A fixed hub stands in the way of this servo gear: 7 mm wide up to z 1.2 and 4.5 mm wide up to z 4, with z from the gear's lowest face and the hub on its axis. Low down, the gear is driven by a 13-tooth steel pinion (module 0.3, 20°, shift +0.4) 9.6 mm away, whose teeth span z -0.5 to 1.8, at 51:13; on top of the hub it must carry a 12-tooth pinion of module 0.4, shift +0.4 and teeth thinned 0.03 mm, whose teeth are turned down to 5.1 mm from z 4 to 5.5. Another wheel sweeps over it at z 6, and a 6.7 mm gear on the driving pinion's axis turns above z 2. It runs at about 1,220 rpm in grease and takes 0.15 N·m at stall, 20 N at the teeth; 20,000 a year.

Teeth below the hub's top and a pinion above it make the gear a hat. The crown carries the pinion and the brim has the teeth.

Aluminium 7075-T6 is enough: 20 N on 1.5 mm of face gives about 710 MPa, below the 840 MPa where its line contact starts to yield. It also keeps a fast gear light. The teeth are hard anodised against wear.

The brim is 1.5 mm thick with 51 teeth, shifted -0.4 to suit the pinion, and 15.66 mm over the tips. It ends 0.5 mm below the gear that overlaps it.

The hat is 9.6 mm wide and 5.5 mm high, bored to 7.6 mm, so its wall is 1 mm and it clears the hub by at least 0.3 mm.

The crown is 1.4 mm thick. It has a broached hole in the form of the pinion's teeth, with lands of 5.07 mm pressed on the 5.1 mm stub. Its inner face stays 0.1 mm above the hub, so only the steel pinion rubs there.

The part in CadQuery (millimetres):

```python
"""Wheel 2."""

from math import acos, cos, degrees, pi, radians, sin, tan
import cadquery as cq


class Gear:
    def __init__(self, teeth, module, shift, backlash):
        self.teeth, self.module, self.shift, self.backlash = teeth, module, shift, backlash


PRESSURE_ANGLE, SHIFT = 20, 0.4
BACKLASH = 0.03
PRESS, FLANK_PRESS = 0.03, 0.01
WHEEL_2 = Gear(51, 0.3, -SHIFT, BACKLASH)
FACE_2 = 1.5
HAT_D, HAT_BORE, HAT_H, HAT_T = 9.6, 7.6, 5.5, 1.4
STUB_D, PILOT_D = 5.1, 4.2


def polar(r, angle):
    return r * cos(radians(angle)), r * sin(radians(angle))


def tip_d(gear):
    return gear.module * (gear.teeth + 2 + 2 * gear.shift)


def root_d(gear):
    return gear.module * (gear.teeth - 2.5 + 2 * gear.shift)


def base_d(gear):
    return gear.module * gear.teeth * cos(radians(PRESSURE_ANGLE))


def half_tooth(gear, r, backlash):
    """Half the angle that an involute tooth fills at the radius r."""
    involute = lambda a: tan(a) - a
    pressure = radians(PRESSURE_ANGLE)
    thickness = gear.module * (pi / 2 + 2 * gear.shift * tan(pressure)) - backlash
    return degrees(thickness / (gear.module * gear.teeth) + involute(pressure) - involute(acos(min(base_d(gear) / 2 / r, 1))))


def toothed(gear, outside=None, inside=None):
    """Outline of a spur gear, with a tooth on +x; or of the part of its teeth between two diameters."""
    tip, root, pitch = (outside or tip_d(gear)) / 2, (inside or root_d(gear)) / 2, 360 / gear.teeth
    flank = [(r, half_tooth(gear, r, gear.backlash)) for r in (root, (root + tip) / 2, tip)]
    outline = cq.Workplane("XY").moveTo(*polar(root, -flank[0][1]))
    for k in range(gear.teeth):
        rising, falling = ([polar(r, k * pitch + side * half) for r, half in flank] for side in (-1, 1))
        outline = (
            outline.threePointArc(rising[1], rising[2])
            .threePointArc(polar(tip, k * pitch), falling[2])
            .threePointArc(falling[1], falling[0])
            .threePointArc(polar(root, (k + 0.5) * pitch), polar(root, (k + 1) * pitch - flank[0][1]))
        )
    return outline.close()


def serration():
    """The broached hole that takes a pinion's stub. Its lands are round like the stub's, and centre the wheel."""
    return toothed(Gear(12, 0.4, SHIFT, BACKLASH + FLANK_PRESS), STUB_D - PRESS, PILOT_D)


wheel = (
    toothed(WHEEL_2)
    .extrude(FACE_2)
    .union(cq.Workplane("XY").circle(HAT_D / 2).extrude(HAT_H))
    .cut(cq.Workplane("XY").circle(HAT_BORE / 2).extrude(HAT_H - HAT_T))
    .cut(serration().extrude(HAT_H))
)

result = wheel
```
